We need the body of a ball-type hose tap, 200,000 a year. Measure from the ball's centre, x toward the inlet, z up. It houses a 17 mm ball. A 15.6 × 9 mm seat ring, 2 mm thick, stands with its back at x = -8.3. An M20 × 1 adapter screws in, its shoulder at x = 13 and its nose at x = 6.3. The 9.45 mm stem, 26.6 mm long, enters from inside; its 11.5 mm collar stops at z = 10.4, with O-rings at z = 13.4 and 16.8 in a 9.5 mm bore. The handle's boss sits at z = 22.3. Its 60° tab, at radius 8.7 to 11 and z = 14.6 to 19.8, fills the -x, -y quadrant when open, edges 2.8 mm from both axes at its foot, and must stop there and 90° clockwise. The outlet is a 3/4-11.5 NH male thread pointing 45° down, away from the inlet. Loads: 14 bar (21 on test), 3 N m at the stops, a 100 N hose tug.

A bent, pressure-tight shape at this volume suits hot-forged brass. It must be a lead-free one, C46500, since people also drink from hose taps: the usual CW617N holds about 2% lead, and US drinking-water plumbing is allowed 0.25% on its wetted surfaces. The dies part in the plane of the bend, so the two stop lugs point along the pull, with 3° of draft.

The barrel is 23 mm across, leaving 1.5 mm over the M20 thread; at 21 bar that is 2.1 × 10 / 1.5 = 14 MPa. The chamber is 19 mm wide because the long stem has to swing upright in it. A 12 mm recess takes the collar, and its shoulder holds the stem in. A 0.35 mm lead-in above it eases the O-rings into the bore.

The neck is 15 mm across, inside the tab's path, and ends 0.5 mm below the handle. The lugs are 5.4 mm wide and reach 11.2 mm from the axis, past the tab.

A 9 mm drilling from the inlet meets a 12 mm one from the outlet in the elbow. The spout's flat end face takes the hose washer.

The model, in FreeCAD:

```python
"""Body."""

import FreeCAD as App
import Part
from FreeCAD import Vector
from math import cos, pi, radians, sin, tan

BORE = 9  # the clear waterway
EDGE = 0.3
OVERLAP = 0.05  # by which a blend starts inside the face that it leaves
POCKET_D, POCKET_X, POCKET_RIM = 15.5, 8.3, 6.3
BARREL_D, BARREL_END, TAPER_L = 23, 13, 16
SPOUT_D, SPOUT_ANGLE, BEND_R, ELBOW_X = 16.8, 45, 13, -13.5
BEND_LEG = BEND_R * tan(radians(SPOUT_ANGLE / 2))
NECK_D, NECK_TOP, BLEND_R = 15, 21.8, 2  # the neck lies under the hub
LUG_W, LUG_H, LUG_R, LUG_Z, LUG_ROOT, LUG_REACH = 5.4, 3.7, 1.6, 17.1, 6.5, 11.2
FORGE_DRAFT = 3
JOINT_D, FINE_PITCH, JOINT_END = 20, 1, 4.7  # M20 x 1 for the adapter
CHAMBER_D, CHAMBER_X, CHAMBER_END_D, PASSAGE_END = JOINT_D - FINE_PITCH, -3, 16.5, -15  # wide enough to swing the stem in
STEM_BORE, LEAD_IN, LEAD_ANGLE = 9.5, 0.35, 30
RECESS_D, SHOULDER_Z = 12, 10.4  # in the chamber's roof, for the stem's collar
MOUTH_EDGE = 0.2
OUTLET = App.Placement(
    Vector(ELBOW_X, 0, 0),
    App.Rotation(
        Vector(0, -1, 0),
        Vector(-sin(radians(SPOUT_ANGLE)), 0, cos(radians(SPOUT_ANGLE))),
        Vector(-cos(radians(SPOUT_ANGLE)), 0, -sin(radians(SPOUT_ANGLE))),
    ),
)
HOSE_D, HOSE_PITCH = 26.9, 25.4 / 11.5
HOSE_DEPTH, HOSE_FLAT = 0.65 * HOSE_PITCH, HOSE_PITCH / 8
HOSE_BACK, HOSE_END, HOSE_EDGE, BACK_RISE = 11.6, 18.8, 1.5, 0.7
SPOUT_BORE, MOUTH_D, MOUTH_DEPTH, DRILL_POINT = 12, 19, 4, 118


def turned(*outline, blends=(), plane=App.Placement()):
    """A round solid from its (radius, height) corners; blends: (corner's index, radius)."""
    profile = Part.makePolygon([Vector(r, 0, z) for r, z in (*outline, outline[0])])
    part = Part.Face(profile).revolve(Vector(0, 0, 0), Vector(0, 0, 1), 360)
    for corner, radius in blends:
        centre = Vector(0, 0, outline[corner][1])
        edge = min(part.Edges, key=lambda e: e.CenterOfMass.distanceToPoint(centre))
        part = part.makeFillet(radius, [edge])
    part.Placement = plane
    return part


def drilled(d, mouth, depth, plane):
    """The room that a drill leaves, from the height mouth down, with its point."""
    floor = mouth - depth
    return turned((0, mouth), (d / 2, mouth), (d / 2, floor), (0, floor - d / 2 / tan(radians(DRILL_POINT / 2))), plane=plane)


def lug_section(height):
    """Rounded outline of a stop lug at a height above its root, narrowed by the draft."""
    x, y = LUG_W / 2 - LUG_R, LUG_H / 2 - LUG_R
    radius = LUG_R - height * tan(radians(FORGE_DRAFT))
    corners = [(x, y, 0), (-x, y, 90), (-x, -y, 180), (x, -y, 270)]
    arcs = [Part.makeCircle(radius, Vector(cx, cy, height), Vector(0, 0, 1), a, a + 90) for cx, cy, a in corners]
    edges = []
    for arc, following in zip(arcs, arcs[1:] + arcs[:1]):
        start = arc.valueAt(arc.LastParameter)
        end = following.valueAt(following.FirstParameter)
        edges += [arc, Part.makeLine(start, end)]
    return Part.Wire(edges)


def body_forging(stock=0):
    """Barrel, bent spout, hose end, neck and stop lugs; the dies part in the plane of the bend. stock: what the three ends have for machining."""
    throat, crest, face = SPOUT_D / 2 - OVERLAP, (HOSE_D + stock) / 2, HOSE_END + stock
    hose_end = turned((0, BEND_LEG), (throat, BEND_LEG), (throat, HOSE_BACK - BACK_RISE), (HOSE_D / 2 - HOSE_EDGE, HOSE_BACK),
                      (crest, HOSE_BACK + HOSE_EDGE - stock / 2), (crest, face - HOSE_EDGE), (crest - HOSE_EDGE, face), (0, face),
                      blends=[(2, BLEND_R)], plane=OUTLET)

    lug_length = LUG_REACH - LUG_ROOT
    lug = Part.makeLoft([lug_section(0), lug_section(lug_length)], True, True)
    lug = lug.makeFillet(EDGE, [e for e in lug.Edges if e.CenterOfMass.z > lug_length - EDGE])
    lug.Placement = App.Placement(Vector(0, -LUG_ROOT, LUG_Z), App.Rotation(Vector(1, 0, 0), 90))

    straight = BARREL_END + stock - ELBOW_X - BEND_LEG
    length = straight + BEND_R * radians(SPOUT_ANGLE) + HOSE_BACK - BEND_LEG
    bend_centre = Vector(ELBOW_X + BEND_LEG, 0, -BEND_R)
    sections = []
    for k in range(19):  # the barrel narrows from the ball on
        s = length * k / 18
        taper = min(max((s - BARREL_END - stock) / TAPER_L, 0), 1)
        turn = min(max((s - straight) / BEND_R, 0), radians(SPOUT_ANGLE))
        tangent = Vector(-cos(turn), 0, -sin(turn))
        centre = bend_centre + Vector(-sin(turn), 0, cos(turn)) * BEND_R + tangent * (s - straight - turn * BEND_R)
        side = Vector(0, 1, 0)
        section = Part.Wire([Part.makeCircle((SPOUT_D + (BARREL_D - SPOUT_D) * cos(pi / 2 * taper) ** 2) / 2)])
        section.Placement = App.Placement(centre, App.Rotation(side, tangent.cross(side), tangent))
        sections.append(section)

    neck = Part.makeCylinder(NECK_D / 2, NECK_TOP + stock)
    forging = Part.makeLoft(sections, True, False, False, 8).fuse(neck)
    neck_root = [e for e in forging.Edges if e.BoundBox.ZMin > 1 and e.BoundBox.ZMax < NECK_TOP - 1]
    forging = forging.makeFillet(BLEND_R, neck_root)
    far_lug = lug.rotated(Vector(0, 0, 0), Vector(0, 0, 1), 180)  # the far lug is the stop at shut
    return forging.fuse(hose_end).fuse(lug).fuse(far_lug)


def hose_groove():
    """One turn of the hose thread's 60 degree groove."""
    root, over = HOSE_D / 2 - HOSE_DEPTH, HOSE_D / 2 + 0.1
    wide = HOSE_FLAT / 2 + (over - root) * tan(radians(30))
    corners = [(root, HOSE_FLAT / 2), (over, wide), (over, -wide), (root, -HOSE_FLAT / 2), (root, HOSE_FLAT / 2)]
    profile = Part.makePolygon([Vector(r, 0, z) for r, z in corners])
    helix = Part.Wire(Part.makeHelix(HOSE_PITCH, HOSE_PITCH, root))
    return helix.makePipeShell([profile], True, True)


def chamber():
    """Outline of the ball chamber's far end and the seat pocket."""
    return [(CHAMBER_D / 2, CHAMBER_X), (CHAMBER_END_D / 2, -POCKET_RIM), (POCKET_D / 2, -POCKET_RIM), (POCKET_D / 2, -POCKET_X)]


body, groove = body_forging(), hose_groove()
for k in range(5):
    groove.Placement = OUTLET * App.Placement(Vector(0, 0, HOSE_END - k * HOSE_PITCH), App.Rotation())
    body = body.cut(groove)

# Thread for the adapter, ball chamber and seat pocket
ALONG = App.Placement(Vector(0, 0, 0), App.Rotation(Vector(0, 1, 0), Vector(0, 0, 1), Vector(1, 0, 0)))
body = body.cut(
    turned((0, BARREL_END), (JOINT_D / 2 + MOUTH_EDGE, BARREL_END), (JOINT_D / 2, BARREL_END - MOUTH_EDGE), (JOINT_D / 2, JOINT_END),
           (CHAMBER_D / 2, JOINT_END), *chamber(), (0, -POCKET_X), plane=ALONG)
)

# Two drilled passages meet in the elbow
body = (
    body.cut(drilled(BORE, 0, -PASSAGE_END, ALONG))
    .cut(drilled(SPOUT_BORE, HOSE_END, HOSE_END, OUTLET))
    .cut(drilled(MOUTH_D, HOSE_END, MOUTH_DEPTH, OUTLET))
)

# Recess for the collar, lead-in for the O-rings and stem bore
body = body.cut(
    turned((0, 0), (RECESS_D / 2, 0), (RECESS_D / 2, SHOULDER_Z), (STEM_BORE / 2 + LEAD_IN, SHOULDER_Z),
           (STEM_BORE / 2, SHOULDER_Z + LEAD_IN / tan(radians(LEAD_ANGLE))), (STEM_BORE / 2, NECK_TOP), (0, NECK_TOP))
)

result = body
Part.show(result)
```
